We need the bottom plate of a free-standing robot hand, five a year. The hand above it weighs about 0.8 kg and must not tip easily, but the foot may be no more than 150 mm across. Take the centre of the plate's top face as datum.

A ring, 104 mm outside and 96 mm inside, stands on the plate, centred, and must not wander. An upper plate closes the ring. Six M6 screws come down through it on a 59 mm radius, the first at 15°, and their ends reach 9.4 mm below the datum. Nothing may stick out underneath. A small circuit board stands inside the ring on two posts with M2.5 studs, 6 mm long, at (−2.9, 0.6) and (32.9, −0.6). Students want to see that board. Dry bench, indoors.

The board must stay visible, from below too when the hand is lifted, so the plate is clear acrylic. At five a year I have the outline laser-cut from 10 mm sheet, then mill the groove and drill and tap the holes.

The diameter is 134 mm. That puts the tipping edge 67 mm from the centre and leaves 5 mm of acrylic outside the M6 holes. The thickness follows from the screws: they reach 9.4 mm down, so a 10 mm plate uses all of that as thread, about one and a half diameters, and their ends stay 0.6 mm above the bench. That holds for a full 10 mm only: cast sheet sold as 10 mm can be over 1 mm thinner, and the ends would then stick out. So I measure the sheet first and use none under 9.8 mm, which leaves at least 0.4 mm. No nuts are needed underneath.

The ring sits in a groove 1 mm deep, with 0.4 mm of play on each side, which is enough to locate it. The screws' axes stand 7 mm outside the ring, so they would bend the plate if they were pulled hard, so they are tightened to 0.4 N m only. Two tapped M2.5 holes take the board's posts.

CAD program (build123d, mm):

```python
"""Lower disc. The origin is the centre of its underside; the brief's datum, the centre of the top face, lies at z = LOWER_T."""

import math
from build123d import *

BASE_D = 134
LOWER_T = 10
BOLT_R, BOLT_FIRST, BOLTS = 59, 15, 6  # M6, tightened to 0.4 N m only, because they stand outside the ring
RING_D, RING_WALL = 104, 4
GROOVE_DEEP, GROOVE_PLAY = 1, 0.4  # seats of the ring
SKIN_BOARD_HOLES = [(-14.5, 10.5), (14.5, -10.5)]
SKIN_BOARD_AT = (15, 0)
SKIN_BOARD_TURN = 34
SKIN_POST_H = 6
UP = (Align.CENTER, Align.CENTER, Align.MIN)


def sin(angle):
    return math.sin(math.radians(angle))


def cos(angle):
    return math.cos(math.radians(angle))


def on_circle(radius, count, first):
    return [(radius * cos(first + 360 * k / count), radius * sin(first + 360 * k / count)) for k in range(count)]


BOLT_SPOTS = on_circle(BOLT_R, BOLTS, BOLT_FIRST)
GROOVE_R = (RING_D / 2 - RING_WALL - GROOVE_PLAY, RING_D / 2 + GROOVE_PLAY)
SKIN_BOARD = Location((*SKIN_BOARD_AT, LOWER_T + SKIN_POST_H), (0, 0, SKIN_BOARD_TURN))
POST_SPOTS = [tuple((SKIN_BOARD * Pos(x, y)).position)[:2] for x, y in SKIN_BOARD_HOLES]


def ring_groove():
    with BuildSketch() as groove:
        Circle(GROOVE_R[1])
        Circle(GROOVE_R[0], mode=Mode.SUBTRACT)
    return groove.sketch


with BuildPart() as disc:
    Cylinder(BASE_D / 2, LOWER_T, align=UP)
    extrude(Plane.XY.offset(LOWER_T) * ring_groove(), amount=-GROOVE_DEEP, mode=Mode.SUBTRACT)
    with Locations(*BOLT_SPOTS):
        Hole(6 / 2)  # M6
    with Locations(*POST_SPOTS):
        Hole(2.5 / 2)  # M2.5 for the skin board's posts

result = disc.part
```
